- Carries one wheel at the wing tip of a pool vacuum.
- Datum: outer face of the wheel carrier, measured inward.
- Carrier: two soft plates, 2.6 mm thick, 26 mm over their outer faces, with 6.0 mm holes. They must not be squeezed.
- Wheel: two ball bearings, 6 mm bore and 6 mm wide, with 4 mm between them, centred in the carrier.
- Outside, 5 mm is free for the axle's end and a soft snap-on cap. Inside, 10 mm is free.
- Load: at worst one wheel takes the whole 100 N push on the pole.
- Chlorinated or salted water; the wheel must be replaceable.
- Four per cleaner: 80,000 a year.

Soft plates cannot be clamped, so the axle has a shoulder. Its plain length is 26 mm, equal to the carrier's width, and the washer and lock nut tighten against steel instead of the plates.

Stainless 316 suits the water. At 80,000 a year the axle is cold headed from wire, with its M4 thread rolled.

- The shank is 5.97 mm and slips into the 6 mm bearings. With 50 N on each bearing, 6.7 mm from the nearer plate, it bends to 335 / 20.9 = 16 MPa.
- The head is 11 mm across and 3.5 mm high, which leaves 1.5 mm for the cap.
- A 9.4 mm neck under the head, 1.2 mm long, gives the cap's bead something to grip.
- A 3 mm hexagon socket holds the axle while the nut is turned.
- The thread is 7 mm long, enough for a thin washer and a 5 mm lock nut.

The part in build123d (millimetres):

```python
"""Axle. z = 0 is on the carrier's outer face and z points outward, so sizes measured inward run toward -z."""

import math
from functools import cache
from build123d import *

CARRIER_X = (224, 250)
AXLE_D, AXLE_HEAD, AXLE_THREAD = 5.97, (11, 3.5), (4, 7)  # slips into the bearings
AXLE_NECK = (9.4, 1.2)


def outline(points, inset=0):
    """A face in the XY plane through corners (x, y) or (x, y, radius), moved in by inset."""
    if sum(a[0] * b[1] - b[0] * a[1] for a, b in zip(points, points[1:] + points[:1])) < 0:
        points = points[::-1]
    spots, corners, edges = [Vector(*p[:2]) for p in points], [], []
    for before, spot, after, point in zip(spots[-1:] + spots, spots, spots[1:] + spots[:1], points):
        a, b = (spot - before).normalized(), (after - spot).normalized()
        spot = spot + Vector(-a.Y - b.Y, a.X + b.X) * (inset / (1 + a.dot(b)))
        turn = math.atan2(a.cross(b).Z, a.dot(b))
        radius = point[2] - inset * math.copysign(1, turn) if len(point) > 2 else 0
        leg = radius * math.tan(abs(turn) / 2)
        corners.append((spot - a * leg, spot + (b - a).normalized() * (radius / math.cos(turn / 2) - radius), spot + b * leg) if radius > 0 else (spot,))
    for corner, following in zip(corners, corners[1:] + corners[:1]):
        if len(corner) == 3:
            edges.append(Edge.make_three_point_arc(*corner))
        edges.append(Edge.make_line(corner[-1], following[0]))
    return Face(Wire(edges))


def at_z(z):
    return Plane.XY.offset(z)


def shoulder_pin(d, length, head, thread, key, neck):
    """A headed pin with a hexagon socket and a threaded end; z = 0 is under the head."""
    (head_d, head_h), (thread_d, thread_l) = head, thread
    under = [(head_d / 2, neck[1], 0.2), (neck[0] / 2, neck[1]), (neck[0] / 2, 0, 0.3)] if neck else [(head_d / 2, 0, 0.3)]
    with BuildPart() as pin:
        revolve(Plane.XZ * outline([(0, head_h), (head_d / 2, head_h, head_h * 0.45), *under, (d / 2, 0),
                                    (d / 2, -length + 0.3), (d / 2 - 0.3, -length), (thread_d / 2, -length),
                                    (thread_d / 2, -length - thread_l + 0.5), (thread_d / 2 - 0.5, -length - thread_l), (0, -length - thread_l)]), Axis.Z)
        with BuildSketch(at_z(head_h)):
            RegularPolygon(key / 2, 6, major_radius=False)
        extrude(amount=-key * 0.7, mode=Mode.SUBTRACT)
    return pin.part


AXLE = (AXLE_D, CARRIER_X[1] - CARRIER_X[0], AXLE_HEAD, AXLE_THREAD, 3, AXLE_NECK)


@cache
def make_axle():
    return shoulder_pin(*AXLE)


result = make_axle()
```
